Where a landing gear's connecting link meets the trailing arm, one pin carries 70 kN in the hardest landing. The arm's clevis is 42 mm wide, and its lined bushes of 20 mm bore lie from 10 to 20 mm each side of the middle. Between them turns the link's eye, 16 mm wide, with a bronze bush of 20 mm bore and 18 mm length that needs grease; the gun reaches only the pin's end. The clevis must not be pinched, and the pin must not come out under vibration. Slush and grit reach the joint. Forty a year are made.

Grease enters through an M5 nipple thread in the head, runs along a 3 mm way and leaves by a 3 mm cross hole at mid-length, right under the eye's bush.

The shank is 19.95 mm across and 42.2 mm long. The nut tightens on its shoulder, and the clevis keeps 0.2 mm of play. A 28 × 3 mm head with two flats holds one end. An M14 × 1.5 thread with a 3.2 mm split pin hole takes a 2.5 mm thick washer and a castle nut at the other; without the washer the hole would lie too high for the nut's slots.

It is 42CrMo4, hardened, ground and chromed. Shear is about 115 MPa. Bending is 35 kN × 10.5 mm over 780 mm³, or 470 MPa. The cross hole sits where bending peaks, and I estimate over 1,000 MPa at its edge against a yield of 930, so that edge may yield locally in the hardest landing. It is the price of greasing from the end.

The part in CadQuery (millimetres):

```python
"""Link pin."""

import cadquery as cq

RUN = 0.05
END_PLAY = 0.2
EDGE = 0.5
PITCH = 0.8
GREASE = 3
NIPPLE, NIPPLE_DEPTH = 5, 7  # M5 grease nipples
CLEVIS_W = 42
PIN = 20
PIN_THREAD = 14
PIN_THREAD_L = 15
SPLIT_PIN = 3.2
SPLIT_AT = 11.2
PIN_HEAD = (28, 3)


def tap_drill(d, pitch):
    return round(d - pitch + 0.01, 1)


def cross_hole(z, d, length):
    """A hole square to Z, right through a width."""
    return cq.Workplane("YZ", origin=(0, 0, z)).circle(d / 2).extrude(length, both=True)


def nut_pin(head, grip):
    """A headed pin whose castle nut tightens on its shoulder; the thread runs out in the washer. z = 0 is under the head."""
    d, thickness = head
    return (
        cq.Workplane("XY", origin=(0, 0, -thickness))
        .circle(d / 2)
        .extrude(thickness)
        .edges("%CIRCLE")
        .chamfer(EDGE)
        # two flats on the head
        .intersect(cq.Workplane("XY").box(2 * d, d - 4, 4 * thickness))
        # shank
        .union(
            cq.Workplane("XY")
            .circle((PIN - RUN) / 2)
            .extrude(grip + END_PLAY)
            .faces(">Z")
            .edges()
            .chamfer(EDGE)
        )
        # thread
        .union(
            cq.Workplane("XY", origin=(0, 0, grip + END_PLAY))
            .circle(PIN_THREAD / 2)
            .extrude(PIN_THREAD_L)
            .faces(">Z")
            .edges()
            .chamfer(EDGE)
        )
        .cut(cross_hole(grip + END_PLAY + SPLIT_AT, SPLIT_PIN, PIN_THREAD))
    )


# A blind threaded hole in the head, with its pilot
under_head = cq.Workplane("XY", origin=(0, 0, -PIN_HEAD[1]))
thread = under_head.circle(NIPPLE / 2).extrude(NIPPLE_DEPTH)
pilot = under_head.circle(tap_drill(NIPPLE, PITCH) / 2).extrude(NIPPLE_DEPTH + 2.5 * PITCH)

grease_way = cq.Workplane("XY").circle(GREASE / 2).extrude(CLEVIS_W / 2 + 2)

result = (
    nut_pin(PIN_HEAD, CLEVIS_W)
    .cut(thread)
    .cut(pilot)
    .cut(grease_way)
    .cut(cross_hole(CLEVIS_W / 2, GREASE, PIN))
)
```
